A drone's arm folds down, and this piece locks it level, without play. The datum is the piece's centre when locked; x points outward.
- It crosses a fork 42 mm wide, in a slot through both cheeks. The slot is 6.2 mm high, with a flat roof 3 mm above the datum, and runs from x = -12 to 7.
- Two tails of the arm, 6 mm wide, lie between the cheeks. Their tops are 2.7 mm below the datum, and rise 6° outward.
- A spring, 4.5 mm across, pushes outward at the middle with 4 to 9 N.
- Fingers push it 8 mm inward by two knobs with M4 threads, 6 mm long, outside the cheeks.
- On the ground the arm's weight lifts the tails with 290 N.
- Folded daily in dust; 600 a year.

The narrowing space between roof and tails calls for a wedge. I start from 8 mm round bar and give it two flats: the upper one 3 mm above the axis, the lower one 2.7 mm below it and sloped by 6° to match the tails. The spring pushes it outward until all play is gone. At 6° it stays put wherever friction exceeds about 0.05, so the 290 N can't squeeze it out.

The flats also stop it from turning. At its highest it measures 6.0 mm, which leaves 0.2 mm in the slot.

Wear matters more than strength here. It is 420 stainless, hardened to 48 HRC, with the flats ground afterwards.

The body is 42.4 mm long, so that the knobs clear the cheeks by 0.2 mm. M4 studs at both ends take them. A seat 5 mm across and 1 mm deep at the back centres the spring.

The model, in build123d:

```python
"""Lock pin, lying along z about its centre, with x outward and y up. Its upper flat slides on the slot's roof; the lower one is the wedge."""

from build123d import *

LOCK_D = 8
LOCK_TOP = 3
LOCK_UNDER = 2.7
WEDGE = 6
BRACKET_W = 42
SPRING_SEAT = 1
SPRING_BORE = 5
KNOB_L = 6
KNOB_PLAY = 0.2
BOTTOM = (Align.CENTER, Align.CENTER, Align.MIN)


def half_section(outside, inside=None):
    """The section of a turned piece from its outside and its bore, both (r, z) with z rising."""
    inside = inside or [(0, outside[0][1]), (0, outside[-1][1])]
    points = [*outside, *inside[::-1]]
    points = [p for p, q in zip(points, points[1:] + points[:1]) if p != q]
    return Face(Wire.make_polygon([(r, 0, z) for r, z in points]))


def groove(d, z, width):
    """The section of a groove down to diameter d."""
    return half_section([(d, z), (d, z + width)], [(d / 2, z), (d / 2, z + width)])


def facing(at, way):
    """A place whose z axis points along way."""
    return Plane(origin=at, z_dir=way).location


LOCK_HALF, STUD_RELIEF = BRACKET_W / 2 + KNOB_PLAY, (2.9, 1.6)
LOCK_END = [(LOCK_D / 2, LOCK_HALF - 0.3), (LOCK_D / 2 - 0.3, LOCK_HALF), (2, LOCK_HALF), (2, LOCK_HALF + KNOB_L - 0.6), (1.4, LOCK_HALF + KNOB_L)]

with BuildPart() as pin:
    revolve(half_section([(r, -z) for r, z in LOCK_END[::-1]] + LOCK_END), Axis.Z)
    d, w = STUD_RELIEF
    for z in (LOCK_HALF, -LOCK_HALF - w):
        revolve(groove(d, z, w), Axis.Z, mode=Mode.SUBTRACT)
    with Locations((0, LOCK_TOP, 0), Pos(0, -LOCK_UNDER, 0) * Rot(0, 0, 180 + WEDGE)):
        Box(2 * LOCK_D, LOCK_D, 2 * LOCK_HALF, align=(Align.CENTER, Align.MIN, Align.CENTER), mode=Mode.SUBTRACT)
    with Locations(facing((SPRING_SEAT - LOCK_D / 2, 0, 0), (-1, 0, 0))):
        Cylinder(SPRING_BORE / 2, LOCK_D, align=BOTTOM, mode=Mode.SUBTRACT)

result = pin.part
```
